At each end of a motor's stator the coil ends lie in two rings, one outside the other, and belong to different phases. Something must part them all the way round.

Heights are from the stack's face, radii from the axis:

- inner ring: out to 52.2 mm radius, top at 20 mm;
- outer ring: from 52.7 mm radius, six coils, with a gap of about 4° between neighbours every 60°;
- at each of those gaps two coil legs cross from the slots to the outer ring, 7.5° to either side of its middle. Each is 7.8 mm wide and reaches 11.2 mm high;
- slot insulation stands 3 mm out of the stack.

The part goes on after the outer coils and before the inner ones. It is laced and varnished with the winding, which is class F (155 °C), and sees a 1,500 V test. Two per motor, 60,000 a year.

Only 0.5 mm separates the two rings, so this has to be film: a 0.25 mm polyester laminate of class F, cut flat on a steel-rule die and curled to a ring of 52.35 mm inner radius. Plain polyester film is rated for only 130 °C.

It runs from 3.3 mm, just over the slot insulation, to 20 mm, level with the inner coils' top. Six notches let the crossing legs through. Each is 24° wide, which is 10.9 mm to either side of its middle, against 10.7 mm for the legs' outer edges. The notches end at 11.3 mm, 0.1 mm above the legs, so a closed band remains over them.

A curled strip has a seam. I put its 1° gap in the middle of a notch, where no outer coil lies behind it. Film also bends enough to be slipped inside the finished outer coils.

CAD program (build123d, mm):

```python
"""Phase band. It stands between the two tiers, all round."""

from build123d import *

SLOTS = 24
LINER_OUT = 3
INNER_END = (45.5, 52.2, 11.5, 20)
KNEE_TOP = 11.2
PAPER_T = 0.25


def outline(corners, plane=Plane.XY):
    """A sketch through corners (u, v) or (u, v, radius)."""
    with BuildSketch(plane) as sketch:
        Polygon(*(c[:2] for c in corners), align=None)
        for u, v, radius in (c for c in corners if len(c) > 2):
            fillet(sketch.vertices().sort_by_distance((u, v, 0))[0], radius)
    return sketch.sketch


TIER = SLOTS // 4
BAND_R, BAND_FROM, BAND_TO, BAND_SEAM = INNER_END[1] + 0.15, LINER_OUT + 0.3, INNER_END[3], 1
BAND_NOTCH, BAND_NOTCH_TOP = 24, KNEE_TOP + 0.1  # degrees; each notch straddles two knees

def wall(low, high, start):
    return outline([(BAND_R, low), (BAND_R + PAPER_T, low), (BAND_R + PAPER_T, high), (BAND_R, high)], Plane.XZ.rotated((0, 0, start)))

with BuildPart() as band:
    revolve(wall(BAND_NOTCH_TOP, BAND_TO, BAND_SEAM / 2), Axis.Z, 360 - BAND_SEAM)
    for k in range(TIER):
        revolve(wall(BAND_FROM, BAND_NOTCH_TOP, 360 / TIER * k + BAND_NOTCH / 2), Axis.Z, 360 / TIER - BAND_NOTCH)

result = band.part
```
